Two parallel steel tubes, each 45 mm wide and 75 mm high, form the sides of a carriage. We need the part that joins them at each end and closes them against rain. From the middle of the joint, the tubes' centrelines lie 108.9 mm to each side.

At the rear, two locating lugs bear on the outer face, from 50 to 90 mm to each side and from 16.5 mm above the middle upward. At the front a weight hangs 0.3 mm away, so nothing may stand out there. Other units sit 45.5 mm above the middle. The part may have to carry 750 N vertically from one tube to the other, and crews lift the bare frame by its ends. One design should serve both ends: 400 a year.

A flat plate across both tube ends does everything: it ties, closes and gives the lugs a face. I laser cut it from 4 mm S235, which welds to the tubes, and make it 261.8 × 74 mm, half a millimetre inside their outline along every side. Its corners have a radius of 4 mm and the tubes' 6.4 mm, so there it stands out by 0.3 mm, which the weld covers.

A slot of 90 × 32 mm in the middle takes four fingers. It ends 45 mm to each side and 16 mm up, just short of the faces that the lugs need. That leaves a strip of 21 mm above and below. If 750 N crosses the plate, each strip carries 375 N and bends with 375 N × 45 mm = 17 N m at its ends, or 57 MPa. The slot's corners have a radius of 8 mm, which is kinder to hands and to the strips. The laser leaves its edges square, and they could cut the fingers that lift the frame: I have them rounded by 0.5 mm on both faces before the plate is welded in. The rounding ends 45.5 mm to each side, so the lugs keep their whole faces. The plate is symmetrical, so it fits either end either way round.

The model, in CadQuery:

```python
"""End plate."""

import cadquery as cq

MAST = 100
RAIL = 32
BEAM_W = 45
BEAM_H = 75
END_T = 4
SIDE_PLAY = 0.4
PAD = (83, 36, 3)
SHIM_T = 1  # nominal; keep it at 1 here, as the tubes stay in place whatever shim is fitted
PAD_X = MAST / 2 + RAIL + SIDE_PLAY
BEAM_IN = PAD_X + PAD[2] + SHIM_T
BEAM_OUT = BEAM_IN + BEAM_W

plate = (
    cq.Workplane("XY")
    .rect(2 * BEAM_OUT - 1, BEAM_H - 1)
    .extrude(END_T)
    .edges("|Z")
    .fillet(4)
)

# hand hole
hand_hole = cq.Workplane("XY").rect(90, 32).extrude(END_T).edges("|Z").fillet(8)
plate = plate.cut(hand_hole)

plate = (
    plate.faces("|Z")
    .edges(cq.selectors.BoxSelector((-46, -17, -1), (46, 17, END_T + 1)))
    .fillet(0.5)  # fingers lift the frame by these edges
)

result = plate
```
